- Keeps a toothed belt from running off a small motor pulley, one flange at each side.
- Datum: the face toward the belt, on the pulley's axis; mm.
- Pulley: teeth 19.3 across the tips; beside them a 13 mm hub, 1 long, then a lip that is staked outward to 13.8 once the flange is on.
- Belt: 6 wide in a 7 wide track; its back runs at a diameter of 21.7. It must slide over one flange at assembly, with the pulleys moved closer.
- Nearest screw heads: 19 from the axis.
- Up to 1,371 rpm, light side rub. Indoors, dry.
- Two per gripper, 3,000 a year.

The belt only brushes this ring, so I turn it from 6061-T6 bar and part it off. In dry indoor air it needs no plating.

The hub sets the middle: a 13.05 mm bore for an easy fit, and 1 mm of thickness so that the staked lip closes right on the outer face.

The outside is my choice. At 24 mm it stands 1.2 mm above the belt's back, enough to catch a wandering edge but low enough for the belt to be lifted over. The face is flat up to the tooth tips, where it rests against the pulley. From there it leans away by 0.5 mm to the rim, so the edge of the belt meets a slope that guides it back, and not a sharp corner. The rim itself is 0.5 mm thick.

The model, in CadQuery:

```python
"""Flange."""

import math
import cadquery as cq

BELT_PITCH = 3
CORD = 0.381
TEETH_A = 21
FLANGE_D, FLANGE_T, FLANGE_RIM, FLANGE_BORE = 24, 1, 0.5, 13.05


def tip_radius(teeth):
    return teeth * BELT_PITCH / (2 * math.pi) - CORD


def flange_profile():
    """As (radius, z); z = 0 faces the belt, and the rim leans away from it."""
    return [(FLANGE_BORE / 2, 0), (tip_radius(TEETH_A), 0), (FLANGE_D / 2, FLANGE_T - FLANGE_RIM), (FLANGE_D / 2, FLANGE_T), (FLANGE_BORE / 2, FLANGE_T)]


result = (
    cq.Workplane("XZ")
    .polyline(flange_profile())
    .close()
    .revolve(360, (0, 0, 0), (0, 1, 0))
)
```
